- Hub of a driven wheel on an indoor mobile robot.
- Datum: the seat face on the axle, a 24 mm washer; distances count outward from it.
- Axle: 17 mm, ends at 17.5 mm, with an M6 end screw and a 22 mm washer. A 5 mm key with 9 mm of straight flank stands 2 mm out of it, centred at 8.5 mm.
- Bearing housing: 42 mm across, ends 1.5 mm inboard of the seat. Screw heads around it end 16.5 mm inboard.
- Tyre: rubber, 10 mm thick, 125 mm outside, 32 mm wide, from 11 mm inboard to 21 mm outboard. It is moulded onto the hub between two tool halves, which must centre the hub.
- Worst loads: 1.3 kN radial, 15 N m.
- Quantity: 800 a year.

The tyre has to straddle the end of the bearing housing, which keeps the wheel's load close to the bearings. So the hub is a 105 mm disc with a dish 88 mm across and 11 mm deep on its inner side, and the housing reaches into it.

The web that remains is 18 mm thick. The axle is 17.5 mm long there, so the end washer clamps the hub and not the axle's end. A 3 mm dish on the outside takes the washer. The two dishes and the bore also give the tyre's mould halves something to centre on.

At 15 N m the key pushes with 15,000 / 8.5 = 1,765 N on a flank of 9 x 2 mm, or 98 MPa. That is well within 6061-T6, so aluminium saves weight without a steel insert. The hub is turned from both sides, and the keyway is broached right through. The rim is 8.5 mm thick. Powder coat, baked on before the tyre is moulded, protects the dishes and the rim's end faces. The rim's 105 mm outside, the bore, the keyway and a ring 26 mm across on each side of the web are masked. The rubber has to bond to the metal itself, since on the coat it could tear loose with it. A coat of 0.08 mm would narrow the bore by 0.16 mm and keep the axle out, and under the washers it would creep and slacken the end screw.

CAD program (CadQuery, mm):

```python
"""Wheel hub. The origin is at the middle of its width and z points outward; the face that meets the seat is at z = -5."""

import cadquery as cq

WHEEL_W = 32
HUB_D, HUB_DISH_D, HUB_DISH_IN, HUB_DISH_OUT = 105, 88, 11, 3
AXLE_D = 17
LEAD_IN = 0.5
KEY_W = 5
KEY_ROOM = 2.3

hub = (
    cq.Workplane("XY")
    .circle(HUB_D / 2)
    .extrude(WHEEL_W / 2, both=True)
    .faces("<Z")
    .workplane()
    .circle(HUB_DISH_D / 2)
    .cutBlind(-HUB_DISH_IN)
    .faces(">Z")
    .workplane()
    .circle(HUB_DISH_D / 2)
    .cutBlind(-HUB_DISH_OUT)
    .faces(">Z")
    .workplane()
    .hole(AXLE_D)
)
hub = hub.edges("%CIRCLE").edges(cq.selectors.RadiusNthSelector(0)).chamfer(LEAD_IN)

keyway = cq.Workplane("XY").box(AXLE_D / 2 + KEY_ROOM, KEY_W, WHEEL_W, centered=(False, True, True))

result = hub.cut(keyway)
```
